- Covers the underside of a robot's hand, and clamps the root of a ceramic fork into it.
- Datum: the hand's underside, z = 0, with x = 0 at the wrist line. The hand covers x = -165 to -53, y = ±29. A hollow leg, x = -109 to -53, runs on to a post at y = 157.
- The fork's root, 3 mm thick and flush with the datum, lies from x = -165 to -135. M3 screws pass through it at x = -159 and -141, y = ±14.
- More M3 threads: (-61, -20), (-101, 140), (-61, 140).
- A suction port opens downward through the fork at (-156, 0). Seal it with a 4 x 1.5 O-ring.
- The fork carries 1.25 kg at x = -339.
- Another hand passes at z = -13; keep 8 mm clear.
- 120 a year.

The fork hangs under its seat, so its load rests on this lid. The payload lies 204 mm from the fork's inner end, over 30 mm of support, and presses on the lid's front edge with 12.3 x 204 / 30 = 84 N. That edge is 6 mm from the front screws. At 2.5 mm thick, less the countersinks, the stress is about 11 MPa, which is low for 6061 aluminium.

The lid is milled as a flat L that closes both hand and leg, and ends 0.2 mm short of the post. Seven countersunk M3 screws keep its underside smooth, 10.5 mm above the other hand. Four of them clamp the fork; three hold the rest.

The port's seal sits in a pocket 7.2 mm across and 1.18 mm deep, which squeezes the 1.5 mm ring by 0.32 mm. Under it 1.3 mm of metal stays whole, so the lid itself closes the port.

The model, in CadQuery:

```python
"""Upper hand lid. The datum, the hand's underside, lies at z = 172 here; the lid hangs below it."""

import cadquery as cq


def grid(xs, ys):
    return [(x, y) for x in xs for y in ys]


def pair(size, middle=0):
    return middle - size, middle + size


CLEAR = {3: 3.4, 4: 4.5, 5: 5.5, 6: 6.6, 8: 9}
HAND_W, HAND_NOSE, HAND_LID_T = 58, -165, 2.5
UPPER_TAIL = -53
BRACKET_FRONT, BRACKET_IN = -109, 157  # a 300 mm wafer passes inside it
BRACKET_X = (BRACKET_FRONT + UPPER_TAIL) / 2
UPPER_HAND_LID_SCREWS = [(-61, -20)] + grid(pair(20, BRACKET_X), [140])
FORK_Z = (153.5, 172)
FORK_SCREWS = grid((-159, -141), pair(14))
PORT = (-156, 0)
SEAL_SEAT = (7.2, 1.18)

half = HAND_W / 2
reach = BRACKET_IN - 0.2
inner = FORK_Z[1]
outer = inner - HAND_LID_T
screws = FORK_SCREWS + UPPER_HAND_LID_SCREWS

lid = (
    cq.Workplane("XY", origin=(0, 0, outer))
    .polyline([
        (HAND_NOSE, -half),
        (UPPER_TAIL, -half),
        (UPPER_TAIL, reach),
        (BRACKET_FRONT, reach),
        (BRACKET_FRONT, half),
        (HAND_NOSE, half),
    ])
    .close()
    .extrude(HAND_LID_T)
)

# the outer corners, then the inner one at the bracket
lid = lid.edges("|Z").edges("<X or >X or >Y").fillet(2)
lid = (
    lid.edges("|Z")
    .edges(cq.selectors.NearestToPointSelector((BRACKET_FRONT, half, (inner + outer) / 2)))
    .fillet(3.5)
)

# For an ISO 10642 head, 2.24 x the thread; y runs backwards on the underside.
lid = (
    lid.faces("<Z")
    .workplane(origin=(0, 0, 0))
    .pushPoints([(x, -y) for x, y in screws])
    .cskHole(CLEAR[3], 2.24 * 3, 90)
)

result = (
    lid.faces(">Z")
    .workplane(origin=(0, 0, 0))
    .pushPoints([PORT])
    .hole(*SEAL_SEAT)
)
```
